Second and third speed of a small crawler's gearbox are engaged by sliding this part along a hexagon shaft, 22 mm across flats. A parallel shaft 80 mm away carries two fixed spur gears of module 2.5: one of 42 teeth at x -7 to 7, and one of 33 teeth at x 75 to 89. Their tooth ends at x 7 and x 75 are milled to a 120° roof. A 12 mm thick fork moves the part 16 mm each way from neutral, where it must touch neither gear. The input torque is 107 N m, the driver shifts with the machine standing, and everything runs in oil; 300 a year.

At 80 mm and module 2.5 each pair has 64 teeth, so the two rings have 22 and 31. With 14 mm faces they stand at x 9 to 23 and 59 to 73 in neutral, 2 mm clear of their partners, and a 16 mm slide brings either into full mesh.

The smaller ring is loaded most: 107 / 0.0275 = 3.9 kN, and the pointed tooth ends leave about 11 mm of face in contact, so its teeth bend at 3,900 / (11 × 2.5 × 0.33) = 430 MPa. That and the knocks of shifting call for case-hardened 16MnCr5.

The waist between the rings is 48 mm, just under the small ring's root circle of 48.75, so the hob runs out freely. A groove 12.4 wide and 32 across takes the fork. Tooth ends that slide into mesh are milled to a 120° roof, so that they find a gap instead of butting. The hexagon bore has 0.2 mm of play.

The model, in CadQuery:

```python
"""Speed cluster, drawn in neutral; Z is the brief's x, with the same zero."""

import math
import cadquery as cq

MODULE = 2.5
FACE = 14
SHIFT = 16
BACKLASH = 0.2
SECOND = (22, 42)
THIRD = (31, 33)
HEX = 22
HEX_PLAY = 0.2
WAIST_R = 24
NECK_R = 16
FORK_GROOVE = 12.4
SECOND_X = -7
THIRD_X = 75
POINT_ANGLE = 120  # the roof on the tooth ends that slide into mesh


def polar(r, angle):
    return r * math.cos(math.radians(angle)), r * math.sin(math.radians(angle))


def tip_r(module, count):
    return module * (count / 2 + 1)


def teeth(module, count, z0, z1):
    """Involute spur teeth of 20 degrees; one tooth points to +x."""
    pitch = module * count / 2
    base, tip, root = pitch * math.cos(math.radians(20)), tip_r(module, count), pitch - 1.25 * module

    def involute(r):
        a = math.acos(min(base / r, 1))
        return math.tan(a) - a

    def half(r):
        return math.degrees((math.pi * module / 2 - BACKLASH) / 2 / pitch + involute(pitch) - involute(r))

    foot, fillet_span = max(base, root + 0.4 * module), math.degrees(0.36 * module / root)
    middle = (foot + tip) / 2
    fillet_r, fillet_a = root + 0.33 * (foot - root), half(foot) + 0.24 * fillet_span
    root_a = half(foot) + fillet_span

    profile = cq.Workplane("XY", origin=(0, 0, z0)).moveTo(*polar(root, -root_a))
    for angle in (360 * k / count for k in range(count)):
        profile = (
            profile
            .threePointArc(polar(fillet_r, angle - fillet_a), polar(foot, angle - half(foot)))
            .threePointArc(polar(middle, angle - half(middle)), polar(tip, angle - half(tip)))
            .threePointArc(polar(tip, angle), polar(tip, angle + half(tip)))
            .threePointArc(polar(middle, angle + half(middle)), polar(foot, angle + half(foot)))
            .threePointArc(polar(fillet_r, angle + fillet_a), polar(root, angle + root_a))
            .threePointArc(polar(root, angle + 180 / count), polar(root, angle + 360 / count - root_a))
        )
    return profile.close().extrude(z1 - z0)


def point_teeth(wheel, module, count, face, way):
    """A pointed mill runs in along each gap, and leaves a ridge on each tooth."""
    mill, tip = 4 * module, tip_r(module, count)
    slope = math.tan(math.radians(POINT_ANGLE / 2))
    high = mill / 2 / slope
    stop = tip - 2 * module  # the radius that the mill stops at
    depth = round(tip * math.sin(math.pi / count) / slope + 0.1, 2)

    run = (
        cq.Workplane("YZ")
        .polyline([(0, 0), (mill / 2, high), (-mill / 2, high)]).close()
        .extrude(3 * module)
    )
    nose = (
        cq.Workplane("YZ")
        .polyline([(0, 0), (mill / 2, high), (0, high)]).close()
        .revolve(180, (0, 0), (0, 1))
    )
    cutter = (
        run.union(nose)
        .rotate((0, 0, 0), (1, 0, 0), 90 - 90 * way)
        .translate((stop, 0, face - way * depth))
    )
    cuts = [cutter.rotate((0, 0, 0), (0, 0, 1), 360 * (k + 0.5) / count).val() for k in range(count)]
    return cq.Workplane(obj=wheel.val().cut(*cuts))


START = SECOND_X + SHIFT
WAIST_START = START + FACE
CLUSTER_END = THIRD_X - SHIFT
END = CLUSTER_END + FACE

second = point_teeth(teeth(MODULE, SECOND[0], START, WAIST_START), MODULE, SECOND[0], START, -1)
third = point_teeth(teeth(MODULE, THIRD[0], CLUSTER_END, END), MODULE, THIRD[0], END, 1)

# A waist with the fork's groove in its middle
a, b = (WAIST_START + CLUSTER_END - FORK_GROOVE) / 2, (WAIST_START + CLUSTER_END + FORK_GROOVE) / 2
waist = (
    cq.Workplane("XZ")
    .polyline([
        (0, WAIST_START), (WAIST_R, WAIST_START), (WAIST_R, a), (NECK_R, a),
        (NECK_R, b), (WAIST_R, b), (WAIST_R, CLUSTER_END), (0, CLUSTER_END),
    ]).close()
    .revolve(360, (0, 0), (0, 1))
)

# The bore has a lead-in at both ends
bore = (
    cq.Workplane("XZ")
    .polyline([
        (0, START), (HEX / 2 + 0.5, START), (HEX / 2, START + 0.5),
        (HEX / 2, END - 0.5), (HEX / 2 + 0.5, END), (0, END),
    ]).close()
    .revolve(360, (0, 0), (0, 1))
)
hexagon = (
    cq.Workplane("XY", origin=(0, 0, START))
    .polygon(6, 2 * (HEX + HEX_PLAY) / math.sqrt(3))
    .extrude(END - START)
)

result = waist.union(second).union(third).cut(bore).cut(hexagon)
```
